At each corner of a warehouse vehicle an ultrasonic sensor, 30 x 16 x 24 mm and 22 g, looks out under the skirt, and this part carries it from the chassis wall. Measured from the wall's outer face and the floor, the sensor's upright axis lies 67 mm out and its top seats at a height of 55 mm, turned 50° from square-out toward the vehicle's nearer end; its two M4 threads are 20 mm apart across its view, with an 8 mm cable gland rising between them, and two M5 screws enter the wall 10 mm nearer that end than the axis, at heights of 78 and 125 mm. On the axis's other side the wheel comes as near as 24 mm just above the sensor's top, a cable grommet begins at a height of 160 mm, and the corners form two mirrored pairs, which makes 400 a year for dry halls.

Mirrored corners would need two parts, unless one part has the holes for both. So I use a plain L, symmetrical about the sensor's axis: four 5.5 mm holes in the upright leg and four 4.5 mm holes in the foot, of which each corner uses half.

It is 3 mm mild steel, laser-cut and bent once, then tumbled and powder-coated. A width of 36 mm leaves 6 mm to the wheel. The leg ends at a height of 137 mm, 12 above the upper screw and well under the grommet. The foot runs 87 mm out from the wall, so there is 10 mm of steel beyond the last sensor hole.

A 9 mm hole in the middle passes the gland. Between it and each screw hole 3.2 mm of steel remains, just over the sheet's thickness.

The model, in build123d:

```python
"""Sensor arm. Lies under the heads of two M5 screws on the chassis wall, and has holes for either hand.

x runs along the wall from the sensor's axis, y outward from the vehicle's middle, with the wall's outer face at 133, and z up from the floor.
"""

import math
from build123d import *

CLEAR = {3: 3.4, 4: 4.5, 5: 5.5, 6: 6.6, 8: 9.0}
PLATE_T = 3
WALL_Y = 130
WALL_OUT = WALL_Y + PLATE_T
BRACKET_Z = 55
BRACKET_SCREW_X = 420
BRACKET_SCREW_Z = (78, 125)
GLAND_HOLE = 9
SIDE_SCREW_X = 10
CORNER_SENSOR_AT, CORNER_SENSOR_TOE = (410, 200), 50  # one under each corner; its fan runs from outside the wheel round to the bumper
ARM_W, ARM_TOP, ARM_END_Y, ARM_CORNER_R = 36, 137, 220, 5  # carries it
SIDES = (-1, 1)


def bent(points, t, radii):
    """The section of a folded strip about its middle line, with one inside radius for each corner."""
    line = [Vector(*p) for p in points]
    ways = [(b - a).normalized() for a, b in zip(line, line[1:])]
    lefts = [Vector(-way.Y, way.X) * (t / 2) for way in ways]
    mitres = [lefts[0], *((m + n) / (1 + u.dot(v)) for m, n, u, v in zip(lefts, lefts[1:], ways, ways[1:])), lefts[-1]]
    with BuildSketch() as strip:
        Polygon(*[p - m for p, m in zip(line, mitres)], *[p + m for p, m in zip(line, mitres)][::-1], align=None)
        for k, r in enumerate(radii, 1):
            inside = mitres[k] * math.copysign(1, ways[k - 1].cross(ways[k]).Z)
            fillet(strip.vertices().sort_by_distance(line[k] + inside)[0], r)
            fillet(strip.vertices().sort_by_distance(line[k] - inside)[0], r + t)
    return strip.sketch


def seat(point, way):
    """A place whose z points along way."""
    return Location(Plane(origin=point, z_dir=way))


def on(frames, z=0, spots=((0, 0),)):
    """Places at these spots of each frame, z along its axis."""
    return [frame * Pos(x, y, z) for frame in frames for x, y in spots]


def on_wall(side, y, spots):
    """Places at (x, z) on a wall, looking outward."""
    return [seat((x, side * y, z), (0, side, 0)) for x, z in spots]


SIDE_SCREWS = [(s * SIDE_SCREW_X, 0) for s in SIDES]
ARM_SENSORS = {s: Location((0, CORNER_SENSOR_AT[1], BRACKET_Z), (0, 0, -s * CORNER_SENSOR_TOE)) for s in SIDES}  # toed toward -x or +x

wall, foot = WALL_OUT + PLATE_T / 2, BRACKET_Z + PLATE_T / 2
with BuildPart() as arm:
    extrude(Plane.YZ * bent([(wall, ARM_TOP), (wall, foot), (ARM_END_Y, foot)], PLATE_T, [PLATE_T]), ARM_W / 2, both=True)
    fillet([*arm.edges().filter_by(Axis.Z).group_by(Axis.Y)[-1], *arm.edges().filter_by(Axis.Y).group_by(Axis.Z)[-1]], ARM_CORNER_R)
    with Locations(*on_wall(1, wall, [(s * (BRACKET_SCREW_X - CORNER_SENSOR_AT[0]), z) for s in SIDES for z in BRACKET_SCREW_Z])):
        Hole(CLEAR[5] / 2, PLATE_T)
    with Locations(*on(ARM_SENSORS.values(), 0, SIDE_SCREWS)):
        Hole(CLEAR[4] / 2, PLATE_T)
    with Locations(ARM_SENSORS[1]):
        Hole(GLAND_HOLE / 2, PLATE_T)

result = arm.part
```
